Please design the lid of a water cabinet. It closes a tray with 220 V parts, so it must not feed a fire.

Datum: cabinet centre and floor, x forward. The body below measures 570 x 500 mm with R55 corners; its skins end at z 1,176 in front and 1,175 at the sides. Two frame ledges, top at z 1,176, run along y ±137 to ±177 from x -258 to 190. Screws come up through them at x -200 and 120, y ±162, into 20 mm high battens that carry the lid.

Along the rear edge lies a foam strip, 300 mm long and 6 mm thick, top at z 1,179; squeeze it by about a third. At the front a control head reaches over the lid from x 268. Its underside is at z 1,202.5 and its inner corner is rounded 10 mm.

Daily wiping with ethanol; 400 lids a year.

A shallow lid of this size would need a large injection mould, which 400 a year hardly repay. Vacuum forming needs one simple tool, so the cap is a plain tray of flame-retardant ABS with a 4 mm wall.

Its skirt starts at the body's own outline, 570 x 500 mm, and leans in 3° so that it leaves the tool. The lower edge is at z 1,177. That clears the front skin by 1 mm and the doors by 2 mm, and presses the 6 mm foam to 4 mm.

The ceiling inside is at z 1,196, which leaves exactly the 20 mm for the battens; a formed sheet can't have screw bosses of its own. The top is at z 1,200, 2.5 mm below the head's lip. The upper edge is rounded 10 mm to follow the head's inner corner, and inside 6 mm, which keeps the wall even.

The model, in CadQuery:

```python
"""Top cap."""

import cadquery as cq

FRONT = 285
SIDE = 250
CORNER = 55
CAP_Z, CAP_TOP, CAP_T, CAP_R, CAP_DRAFT = 1177, 1200, 4, 10, 3  # the skirt leans for the forming tool


def cap_body(inset):
    outline = (
        cq.Sketch()
        .rect(2 * (FRONT - inset), 2 * (SIDE - inset))
        .vertices()
        .fillet(CORNER - inset)
        .reset()
    )
    return (
        cq.Workplane("XY", origin=(0, 0, CAP_Z))
        .placeSketch(outline)
        .extrude(CAP_TOP - CAP_Z - inset, taper=CAP_DRAFT)
        .faces(">Z")
        .edges()
        .fillet(CAP_R - inset)
    )


result = cap_body(0).cut(cap_body(CAP_T))
```
